In a hand-wound clockwork a ratchet is held by a click, and the click is pressed in by a fine wire spring. Your part anchors that spring.

It stands on a brass plate 1.5 mm thick, in a 2.0 mm hole, and the plate's top is the datum. The spring is a 0.4 mm steel wire. It must leave your part level, 0.5 mm up, at half the click's thickness, and its tip bears on the click 12.65 mm from the hole's axis. While the owner winds, the tip's force rises to about 0.5 N, which tries to twist the anchor round in its hole. If it turned, the click would lose its pressure.

A lever passes over the place 1.3 mm above the plate. Make 150 a year.

The anchor must not turn, and it has only 1.3 mm of height. The twist is 0.5 N × 12.65 mm = 6.3 N mm.

A short stud turned from C360 brass answers this. Its foot is 2.03 mm across and as long as the plate is thick, so it presses into the 2.0 hole and holds by friction over 1.4 mm, all but the lead-in at its lower end. No nut or screw head is needed underneath. The press also lets the stud be turned to aim the wire before it goes home.

Above the plate the stud is 3 mm across, which gives a shoulder to press against, and 1.1 mm high, so the lever clears it by 0.2.

A 0.45 mm hole goes right across, 0.5 mm up. The wire is soldered in it and is gripped along up to 3 mm. A 0.4 mm hole would be no wider than the wire, so the wire might not go in, and solder would have no gap to run into. Brass takes solder readily and drills cleanly at this size, with 0.28 mm left below the hole and 0.38 above.

CAD program (CadQuery, mm):

```python
"""Click stud."""

import cadquery as cq

PLATE_T = 1.5
PRESS = 0.03
STUD_FOOT = 2
CLICK_WIRE = 0.4
LEAD = 0.1  # lead-in at both ends

CLICK_WIRE_Z = 0.5

stud = (
    cq.Workplane("XY")
    .circle((STUD_FOOT + PRESS) / 2)
    .extrude(-PLATE_T)
    .faces("<Z")
    .edges()
    .chamfer(LEAD)
    .faces(">Z")
    .workplane()
    .circle(3 / 2)
    .extrude(1.1)
    .faces(">Z")
    .edges()
    .chamfer(LEAD)
)

# room for the wire and its solder
bore = (
    cq.Workplane("YZ", origin=(-2, 0, CLICK_WIRE_Z))
    .circle((CLICK_WIRE + 0.05) / 2)
    .extrude(4)
)

result = stud.cut(bore)
```
